The end of a 230 V power supply, 205 mm long, 50 mm deep and 110 mm high, has an open terminal bay, and this cover must keep fingers off its three mains screws and anchor the 6.2 mm mains cable, which arrives from the left behind the supply, in an M12 gland with a 17 mm nut. From the supply's front left bottom corner on its plywood board, the bay runs from x 189 to 205 and the mains screws sit at x 196, z 14 to 33, with crimps out to x 209.3; the terminal block ends at x 203 and, with its 1 mm cover, at y 19, and the barrier above the mains screws tops out at z 38.5. Between its barriers, which reach y 18, the block's face lies at y 10.5; the case's front wall and floor, 1.2 mm thick, run on to x 205. The low-voltage screws, from z 42.5 up, must stay free; two covers are made a year.

Around live terminals I use flame-retardant ABS, printed on its roof, with 3 mm walls. The two ears then hang out 15 mm, 35 mm above the bed, and need support. The board closes it below.

The cover wraps round the supply's corner. Its end wall's inner face is at x 210, 0.7 mm beyond the crimps. The roof ends at z 40, 2.5 mm below the first low-voltage screw's axis, and laps 3 mm over the barrier, so no straight gap leads past the barrier's end to the mains screws. The joints along the terminal cover and the case do run straight down, but at 0.1 mm they let no finger through, and the block's own cover stands before the screws.

Behind the supply it reaches back to y 75. That leaves 22 mm inside for the gland's nut, which is 19.6 mm across its corners. The gland sits in the left wall, where the cable arrives, so a pull on the cable goes into the cover and not into the terminals. Two ears at the rear take wood screws.

The joints to the supply are only 0.1 mm wide, to keep them closed, and at the terminal block's end the roof touches. Printing scatters by more than that, so I expect about one cover in five to need easing by hand.

CAD program (CadQuery, mm):

```python
"""Terminal shroud. Closes the supply's three mains terminals in, and holds the mains cable by a gland.
Its roof butts against the terminal block's end, and laps over the barrier between earth and the 12 V terminals."""

import cadquery as cq

M4_CLEAR = 4.5
WOOD_HEAD = 8
EAR_T, EAR_W = 5, 16  # lugs that wood screws hold down
PLAY = 0.3  # on the gland hole's diameter, and above the case's floor
SUPPLY_L = 205
SUPPLY_D = 50
SUPPLY_WALL = 1.2
SUPPLY_BAY = 16
TERMINAL_Z, TERMINAL_PITCH, TERMINAL_COUNT, TERMINAL_Y = 14, 9.5, 9, 11
BARRIER_END, BARRIER_Y, BARRIER_T, TERMINAL_COVER_T = SUPPLY_L - 2, TERMINAL_Y + 7, 1.5, 1
TERMINALS = [(SUPPLY_L - 9, TERMINAL_Z + k * TERMINAL_PITCH) for k in range(TERMINAL_COUNT)]
SHROUD_X, SHROUD_END, SHROUD_REAR, SHROUD_H, SHROUD_WALL = 174, 213, 75, 40, 3
SHROUD_GAP, SHROUD_LAP = 0.1, 3  # its joints to the supply, and how far its roof laps over the barrier
SHROUD_EARS = [(x, SHROUD_REAR + 7) for x in (SHROUD_X + 9, SHROUD_END - 9)]


def slab(x0, x1, y0, y1, z0, z1):
    return cq.Workplane("XY", origin=(x0, y0, z0)).box(x1 - x0, y1 - y0, z1 - z0, centered=False)


def ears(at):
    reach = EAR_W / 2 + 1
    lugs = cq.Workplane("XY").pushPoints(at).circle(EAR_W / 2).extrude(EAR_T)
    roots = cq.Workplane("XY").pushPoints([(x, y - reach / 2) for x, y in at]).rect(EAR_W, reach).extrude(EAR_T)
    return lugs.union(roots)


SHROUD_GLAND = cq.Plane((SHROUD_X, (SUPPLY_D + SHROUD_REAR - SHROUD_WALL) / 2, 20), (0, 0, 1), (-1, 0, 0))

gap, wall = SHROUD_GAP, SHROUD_WALL
end, back, bay, cover = SUPPLY_L + gap, SUPPLY_D + gap, SUPPLY_L - SUPPLY_BAY + gap, BARRIER_Y + TERMINAL_COVER_T + gap
rim = [(end, 0), (SHROUD_END, 0), (SHROUD_END, SHROUD_REAR), (SHROUD_X, SHROUD_REAR), (SHROUD_X, back)]
barrier = TERMINALS[2][1] + (TERMINAL_PITCH + BARRIER_T) / 2
shroud = (
    cq.Workplane("XY")
    .polyline([*rim, (bay, back), (bay, cover), (BARRIER_END, cover), (BARRIER_END, SUPPLY_WALL + gap), (end, SUPPLY_WALL + gap)])
    .close()
    .extrude(SHROUD_H)
    .union(slab(BARRIER_END - SHROUD_LAP, BARRIER_END, TERMINAL_Y - 0.5 + gap, BARRIER_Y - gap, barrier + gap, SHROUD_H))
    .union(ears(SHROUD_EARS))
    .copyWorkplane(cq.Workplane("XY", origin=(0, 0, EAR_T)))
    .pushPoints(SHROUD_EARS)
    .cskHole(M4_CLEAR, WOOD_HEAD, 90)
    .cut(slab(SHROUD_X + wall, SHROUD_END - wall, wall, SHROUD_REAR - wall, 0, SHROUD_H - wall))
    .cut(slab(BARRIER_END, end, 0, wall, 0, SUPPLY_WALL + PLAY))  # clears the case's floor
    .cut(cq.Workplane(SHROUD_GLAND).circle((12 + PLAY) / 2).extrude(-wall))
)

result = shroud
```
